Status light reaches the front of a drive tray through thin optical fibres. This part takes it from one fibre to a small window in the sliding latch. Each tray has two, side by side: 600,000 a year.

Datum: centre of the window where it opens on the latch's rear face. In mm:
- Window 1.3 square, corner radius 0.35, running 1.9 toward the front at its lower edge and 1.2 at its upper one.
- Fibre 0.75 across, its end 12.3 behind and 2.1 below the datum, pointing forward.
- A metal foil stands 12.1 behind, with a 0.8 hole in front of the fibre, and runs forward under the guide, 3.1 below the datum; the guide must not touch it.
- The neighbouring guide is 2.1 to the side.
- The latch's roof is 1.25 above the datum. Seen from the front, its side wall stands 0.95 to the right of the right-hand guide's centre.
- The floor of the tray's bezel is 1.1 below the datum; from 3.5 behind, a slot in it makes room for the guides and their travel.
- The latch moves 2.2 sideways with the guide in it; light is needed only at rest.
- The guide must not work loose in handling.

Light has to climb 2.1 mm from fibre to window without sharp turns, so the guide runs straight, slopes at 16° and runs straight again, with 6 mm inside radii. It is clear PC from a polished mould, gated on top, away from both end faces.

The body is 1.7 mm wide, which leaves 0.4 mm to its neighbour and, at the right-hand guide, 0.1 mm to the latch's side wall. It is 1.32 mm high. That end face is larger than the 0.75 mm fibre, so it still catches the light if the two sit a few tenths apart. It stops 11.8 mm back, 0.3 mm short of the foil and 0.5 mm from the fibre; the loss across that gap is to be tested.

The nose is 1.6 mm long. Two small ribs, above and below, stand 0.05 mm past the window's edges and crush as it is pressed in. That holds it without glue.

The model, in OpenSCAD:

```openscad
// Light guide.

$fn = 96;

PLAY = 0.2;
SHEET = 0.76;
LAMP_Z = 3.25;
LAMP = 1.3;
LAMP_R = 0.35;
LAMP_TIGHT = 0.02;
FIBRE_D = 0.75;
FIBRE_Z = SHEET + FIBRE_D / 2;
GUIDE_NOSE = 1.6;
GUIDE_W = 1.7;
GUIDE_R = 6;
CRUSH_R = 0.2;  // crush ribs hold the nose
CRUSH_H = 0.05;
GUIDE_LINE = [[0, 0], [3.2, 0], [10.6, FIBRE_Z - LAMP_Z], [11.8, FIBRE_Z - LAMP_Z]];  // from the latch down to its fibre

eps = 0.01;
arc_steps = 16;

// the strip's outline: the middle line moved up and down by half the thickness, rounded at the bends
thickness = LAMP + LAMP_TIGHT;
half = thickness / 2;
start = GUIDE_LINE[0];
bend1 = GUIDE_LINE[1];
bend2 = GUIDE_LINE[2];
end = GUIDE_LINE[3];
slope = atan2(bend1[1] - bend2[1], bend2[0] - bend1[0]);

// both faces of the strip turn about the same centre at each bend
tangent = (GUIDE_R + half) * tan(slope / 2);
centre1 = bend1 + [-tangent, -half - GUIDE_R];
centre2 = bend2 + [tangent, half + GUIDE_R];

function arc(centre, r, from, to) = [
    for (i = [0 : arc_steps])
        let (a = from + (to - from) * i / arc_steps)
        centre + r * [cos(a), sin(a)]
];

lower = concat(
    [start - [0, half]],
    arc(centre1, GUIDE_R, 90, 90 - slope),  // inside of the bend
    arc(centre2, GUIDE_R + thickness, 270 - slope, 270),  // outside of the bend
    [end - [0, half]]
);
upper = concat(
    [start + [0, half]],
    arc(centre1, GUIDE_R + thickness, 90, 90 - slope),  // outside of the bend
    arc(centre2, GUIDE_R, 270 - slope, 270),  // inside of the bend
    [end + [0, half]]
);

module guide() {
    rotate([90, 0, 90])
        linear_extrude(GUIDE_W, center = true)
            polygon(concat(lower, [for (i = [len(upper) - 1 : -1 : 0]) upper[i]]));
}

module nose() {
    r = LAMP_R + LAMP_TIGHT / 2;
    translate([0, eps, 0])
        rotate([90, 0, 0])
            linear_extrude(GUIDE_NOSE + eps)
                offset(r = r)
                    offset(delta = -r)
                        square(thickness, center = true);
}

// crush ribs
module ribs() {
    for (side = [-1, 1])
        translate([0, 0, side * (LAMP / 2 + CRUSH_H - CRUSH_R)])
            rotate([90, 0, 0])
                cylinder(r = CRUSH_R, h = GUIDE_NOSE - 2 * PLAY);
}

union() {
    guide();
    nose();
    ribs();
}
```
